The elbow's two motors and a belt need a shell against knocks and drips. Zero is the elbow axis in the arm's middle plane; x forward, y left, z up. One motor, 80 mm square, lies along y at x 0, z -84, out to y -166; it may show below, where the shell can stay open. The other, 60 mm square, lies along x at y -129, z 96. Ahead of it a belt guard reaches x 145, between y -33 and -173 and z 66 and 134. The casting offers M4 threads in its rear face (x -96, y 2, z -25 and 40) and on top (z 140, y -80, x -60 and 50). A barrel 136 mm across runs along x at z 135. Low in front, another cover's edge starts at x 94.5 and y -78. It comes off for service. Sixty a year.

At 60 a year a shell this size is cheapest as folded sheet: 1.5 mm DC01, laser-cut, bent five times and painted.

The side wall stands at y -180, which leaves 12.5 mm behind the long motor for air. The nose reaches x 148 only above z 65, where the belt guard needs it, and clears that by 1.5 mm. Below that step the front turns in by two 45° bends to x 93.4 and ends just behind the neighbouring cover. A 3 mm relief at the step lets the two fronts fold separately.

The nose runs on as a tongue to y -36, with an arc of 138 mm that stays 1 mm off the barrel. The rear flange reaches past its two screws to y 14. Two more screws hold the top, so four M4 free the whole shell. The flanges meet at the upper corners with 0.3 mm gaps.

The model, in build123d:

```python
"""Elbow hood."""

import math
from dataclasses import dataclass
from functools import cache
from build123d import *

ELBOW_OFFSET = 135
RIGHT = Rot(90, 0, 0)
FRONT = Rot(0, 90, 0)
BACK = Rot(0, -90, 0)
PITCH = {3: 0.5, 4: 0.7, 5: 0.8, 6: 1, 8: 1.25, 10: 1.5, 12: 1.75, 25: 1.5}
CLEARANCE = {3: 3.4, 4: 4.5, 5: 5.5, 6: 6.6, 8: 9, 10: 11, 12: 13.5}  # ISO 273, medium
HEAD = {3: 5.5, 4: 7, 5: 8.5, 6: 10, 8: 13, 10: 16, 12: 18}  # ISO 4762
SOCKET = {3: 2.5, 4: 3, 5: 4, 6: 5, 8: 6, 10: 8, 12: 10}
COUNTERBORE = {3: 6.5, 4: 8, 5: 10, 6: 11, 8: 15, 10: 18, 12: 20}
WASHER = {3: (7, 3.2, 0.5), 4: (9, 4.3, 0.8), 5: (10, 5.3, 1), 8: (16, 8.4, 1.6)}  # ISO 7089: outside, hole and thickness


def polar(radius, angle):
    return radius * math.cos(math.radians(angle)), radius * math.sin(math.radians(angle))


def rod(d, start, end):
    return Solid.make_cylinder(d / 2, end - start, Plane.XY.offset(start))


def block(xs, ys, zs):
    return Solid.make_box(xs[1] - xs[0], ys[1] - ys[0], zs[1] - zs[0], Plane((xs[0], ys[0], zs[0])))


def half_section(points):
    return Face(Wire.make_polygon([(r, 0, z) for r, z in points]))


def cut(face, tool, spots=((0, 0),)):
    add([face * Pos(*spot) * tool for spot in spots], mode=Mode.SUBTRACT)


def blind(face, spots, d, depth, drill, beyond):
    """Tapped or reamed holes, with the pilot drill and its 140 degree point beyond them."""
    floor = depth + beyond
    points = [(0, 0), (d / 2, 0), (d / 2, -depth), (drill / 2, -depth), (drill / 2, -floor), (0, -floor - drill / 2 * math.tan(math.radians(20)))]
    cut(face, Solid.revolve(half_section(points), 360, Axis.Z), spots)


@dataclass(frozen=True)
class Screws:
    """A pattern of cap screws. Its face is the joint, with z toward the heads; grip runs from there to the heads, or to their washers."""

    d: int
    length: int
    grip: float
    spots: tuple = ((0, 0),)
    button: bool = False
    washers: bool = False

    @property
    def name(self):
        return f"{'ISO7380' if self.button else 'ISO4762'} M{self.d}x{self.length}"

    @property
    def head_seat(self):
        return self.grip + (WASHER[self.d][2] if self.washers else 0)

    @property
    def depth(self):
        return math.ceil(self.length - self.head_seat + 1.5 * PITCH[self.d])

    def tap(self, face, through=0):
        if through:
            cut(face, rod(self.d, -through, 0), self.spots)
        else:
            blind(face, self.spots, self.d, self.depth, self.d - PITCH[self.d], 2 * PITCH[self.d])

    def clear(self, face, sunk=0):
        cut(face, rod(CLEARANCE[self.d], 0, self.grip), self.spots)
        if sunk:
            cut(face, rod(COUNTERBORE[self.d], self.grip, self.grip + sunk), self.spots)

    def on(self, face):
        screw = make_screw(self.d, self.length, self.button)
        return [face * Pos(*spot, self.head_seat) * screw for spot in self.spots]

    def threads(self, face, through=0):
        return [thread(self.d, face * Pos(*spot), through or self.depth) for spot in self.spots]


def thread(d, face, depth, male=False, pitch=0):
    return {"male": male, "d": d, "pitch": pitch or PITCH[d], "from": list(face.position), "to": list((face * Pos(0, 0, -depth)).position)}


ELBOW_REAR = -96
BARREL = 136
HOOD_LEDGES = (-60, 50)
SHEET, SHEET_BEND, CORNER_GAP = 1.5, 2, 0.3
HOOD_SIDE, HOOD_TOP, HOOD_BOTTOM, HOOD_NOSE, HOOD_STEP, HOOD_RELIEF = -180, 141.5, -108, 148, 65, 3
HOOD_KNEE, HOOD_CHAMFER, HOOD_EDGE, HOOD_TAIL, HOOD_TONGUE = 56, 48, -69.5, 14, -36
HOOD_TONGUE_TOP, HOOD_ARCH = 118, BARREL + 2
HOOD_REAR_SCREWS = Screws(4, 10, SHEET, ((-25, 2), (40, 2)), True)
HOOD_TOP_SCREWS = Screws(4, 8, SHEET, tuple((x, -80) for x in HOOD_LEDGES), True)
HOOD_REAR_FACE = Pos(ELBOW_REAR, 0, 0) * BACK
HOOD_TOP_FACE = Pos(0, 0, HOOD_TOP - SHEET)


def across_arm(y):
    return Pos(0, y, 0) * RIGHT


def folded(start, heading, *moves):
    """The section of bent sheet, from a point on its outside. Moves are lengths and (angle,) bends to the left; the metal lies to the left."""
    outer, inner, at = [], [], Vector(start)
    for move in moves:
        left = Vector(polar(1, heading + 90))
        if isinstance(move, tuple):
            centre = at + left * (SHEET_BEND + SHEET)
            for side, radius in ((outer, SHEET_BEND + SHEET), (inner, SHEET_BEND)):
                side.append(Edge.make_three_point_arc(*(centre + polar(radius, heading - 90 + move[0] * k / 2) for k in range(3))))
            heading += move[0]
            at = centre + polar(SHEET_BEND + SHEET, heading - 90)
        else:
            end = at + polar(move, heading)
            outer.append(Edge.make_line(at, end))
            inner.append(Edge.make_line(at + left * SHEET, end + left * SHEET))
            at = end
    return Face(Wire([*outer, *inner, Edge.make_line(outer[0] @ 0, inner[0] @ 0), Edge.make_line(outer[-1] @ 1, inner[-1] @ 1)]))


OUTER_BEND = SHEET_BEND + SHEET
HOOD_REAR = ELBOW_REAR - SHEET
HOOD_LEG = HOOD_EDGE - HOOD_SIDE - OUTER_BEND
HOOD_LOWER_LEG = HOOD_LEG - HOOD_CHAMFER * math.sin(math.radians(45))


@cache
def make_screw(d, length, button):
    head, height = (1.9 * d, 0.55 * d) if button else (HEAD[d], d)
    crown = [(head / 2, 0.15 * height), (0.4 * head, 0.7 * height), (0.22 * head, height)] if button else [(head / 2, 0.9 * height), (0.45 * head, height)]
    with BuildPart() as screw:
        revolve(half_section([(0, -length), (0.4 * d, -length), (d / 2, 0.1 * d - length), (d / 2, 0), (head / 2, 0), *crown, (0, height)]), Axis.Z)
        with BuildSketch(Plane.XY.offset(height)):
            RegularPolygon(SOCKET[d] * (0.4 if button else 0.5), 6, major_radius=False)
        extrude(amount=-0.55 * height, mode=Mode.SUBTRACT)
    return screw.part


rear, nose, top, step = HOOD_REAR + OUTER_BEND, HOOD_NOSE - OUTER_BEND, HOOD_TOP - OUTER_BEND, HOOD_STEP - HOOD_RELIEF
legs, inside = (HOOD_SIDE + OUTER_BEND, HOOD_EDGE), SHEET + CORNER_GAP
with BuildPart() as hood:
    with BuildSketch(Plane(across_arm(HOOD_SIDE))):
        with BuildLine():
            Polyline((rear, HOOD_BOTTOM), (HOOD_KNEE, HOOD_BOTTOM), (HOOD_KNEE, step), (HOOD_KNEE - HOOD_RELIEF, step), (HOOD_KNEE - HOOD_RELIEF, HOOD_STEP), (nose, HOOD_STEP), (nose, top), (rear, top), close=True)
        make_face()
    extrude(amount=-SHEET)
    extrude(Pos(0, 0, HOOD_BOTTOM) * folded((HOOD_KNEE, HOOD_SIDE), 0, (45,), HOOD_CHAMFER, (45,), HOOD_LOWER_LEG), step - HOOD_BOTTOM, dir=(0, 0, 1))
    extrude(Pos(0, 0, HOOD_STEP) * folded((nose, HOOD_SIDE), 0, (90,), HOOD_LEG), top - 1 - HOOD_STEP, dir=(0, 0, 1))
    extrude(Pos(0, 0, HOOD_BOTTOM) * folded((HOOD_REAR, HOOD_EDGE), -90, HOOD_LEG, (90,)), top - 1 - HOOD_BOTTOM, dir=(0, 0, 1))
    extrude(Pos(rear + 1, 0, 0) * Plane.YZ.location * folded((HOOD_EDGE, HOOD_TOP), 180, HOOD_LEG, (90,)), nose - rear - 2, dir=(1, 0, 0))
    add(block((HOOD_REAR + inside, HOOD_NOSE - inside), legs, (HOOD_TOP - SHEET, HOOD_TOP)))  # the flanges close up at the corners
    for x in (HOOD_REAR, HOOD_NOSE - SHEET):
        add(block((x, x + SHEET), legs, (top - 2, HOOD_TOP - SHEET)))
    add(block((HOOD_REAR, ELBOW_REAR), (HOOD_EDGE, HOOD_TAIL), (HOOD_BOTTOM, step)))
    add(block((HOOD_NOSE - SHEET, HOOD_NOSE), (HOOD_EDGE, HOOD_TONGUE), (HOOD_STEP, HOOD_TONGUE_TOP)))  # the nose runs on round the barrel
    cut(Pos(HOOD_NOSE, 0, ELBOW_OFFSET) * FRONT, rod(HOOD_ARCH, -SHEET, 0))
    HOOD_REAR_SCREWS.clear(HOOD_REAR_FACE)
    HOOD_TOP_SCREWS.clear(HOOD_TOP_FACE)

result = hood.part
```
